When feed shoves the foot of our robot's drum, the drum tilts and its inner track wants to lift. This arm holds a roller just over that track. Radii are from the drum's axis, heights from the top of the two posts that carry the arm.

- Posts: 405 from the drum's axis, measured along the arm's centre line, and 62 either side of that line; 16 across, tapped M8.
- Roller: 100 in diameter, on a level M10 bolt that points outward and clamps against an upright face at radius 449. The bolt's axis is 37 below the datum, and must adjust 4 mm up and down.
- Load: 550 N upward at radius 472.
- A rail on the track, radius 445 to 450, passes beneath with its top 61.5 below the datum. It can rise 6.

It is hosed down. 300 a year.

The posts want a level plate and the roller wants an upright face, so the arm is one piece of sheet with one bend: 6 mm stainless 304, laser-cut and folded.

The level part is 150 wide at the posts, with two 9 mm holes, and narrows to 70 toward the bend. The load acts 53 mm beyond the neck, so 550 × 53 / (70 × 6² / 6) gives 69 MPa there, a third of the yield. The weak sections are the two wings, 30 wide, that run from the neck out to the posts. The load acts 67 mm beyond the posts, so it twists each wing by 275 × 67 = 18,400 N mm, and 18,400 / (0.29 × 30 × 6²) gives 59 MPa of shear. It bends each wing too, by 275 × 27 / (30 × 6² / 6) = 41 MPa. Together that is √(41² + 3 × 59²) = 110 MPa, about half the yield, so 6 mm holds.

The leg's outer face is at radius 449. An upright slot, 11 wide with its end centres 8 apart, gives the bolt its 4 mm each way. The leg ends 54 below the datum. The rail rises to 55.5 below at most, so 1.5 mm is left. The inner bend radius is 9.

The model, in OpenSCAD:

```openscad
// Keeper.

$fn = 96;

TUBE = 40;
PLATE = 10;
FRAME_Z = 290;
FRAME_TOP = FRAME_Z + TUBE / 2;
ARM_T = 6;
ARM_R = 9;
ARM_W = 150;
ARM_NECK = 70;
ARM_FACE = 449;
ARM_SLOT = 8;
ARM_Z = FRAME_TOP + PLATE;
CARRY_Z = ARM_Z - 37;
KEEPER_BOLT = [405, 62];
KEEPER_TAIL = 389;
KEEPER_DROP = 60;
CLEAR_8 = 9;
CLEAR_10 = 11;
eps = 0.01;

function both(x, y) = [[x, -y], [x, y]];

// Holes that go down from their places.
module drills(d, depth, z, places) {
    for (p = places)
        translate([p[0], p[1], z - depth - eps])
            cylinder(d = d, h = depth + 2 * eps);
}

// Rectangle with rounded corners, its low corner at the origin.
module rounded(w, h, r) {
    translate([r, r])
        offset(r = r)
            square([w - 2 * r, h - 2 * r]);
}

// Sheet bent to an L: the outer corner on the y axis, the foot along -x, the leg up.
module angle(foot, h, t, r, length) {
    rotate([90, 0, 0])
        linear_extrude(length, center = true)
            intersection() {
                translate([-foot, 0])
                    square([foot, h]);
                difference() {
                    translate([-2 * foot, 0])
                        rounded(2 * foot, 2 * h, r + t);
                    translate([-2 * foot + t, t])
                        rounded(2 * (foot - t), 2 * (h - t), r);
                }
            }
}

module slot(length, d) {
    hull()
        for (y = [-length / 2, length / 2])
            translate([0, y])
                circle(d = d);
}

tail = KEEPER_TAIL;
drop = KEEPER_DROP;

module arm() {
    difference() {
        union() {
            translate([ARM_FACE, 0, ARM_T])
                rotate([180, 0, 0])
                    angle(ARM_FACE - tail, drop, ARM_T, ARM_R, ARM_NECK);
            translate([tail, -ARM_W / 2, 0])
                linear_extrude(ARM_T)
                    rounded(KEEPER_BOLT[0] + 14 - tail, ARM_W, 8);
        }
        drills(CLEAR_8, ARM_T, ARM_T, both(KEEPER_BOLT[0], KEEPER_BOLT[1]));
        translate([ARM_FACE - ARM_T - eps, 0, CARRY_Z - ARM_Z])
            rotate([90, 0, 90])
                linear_extrude(ARM_T + 2 * eps)
                    slot(ARM_SLOT, CLEAR_10);
    }
}

arm();
```
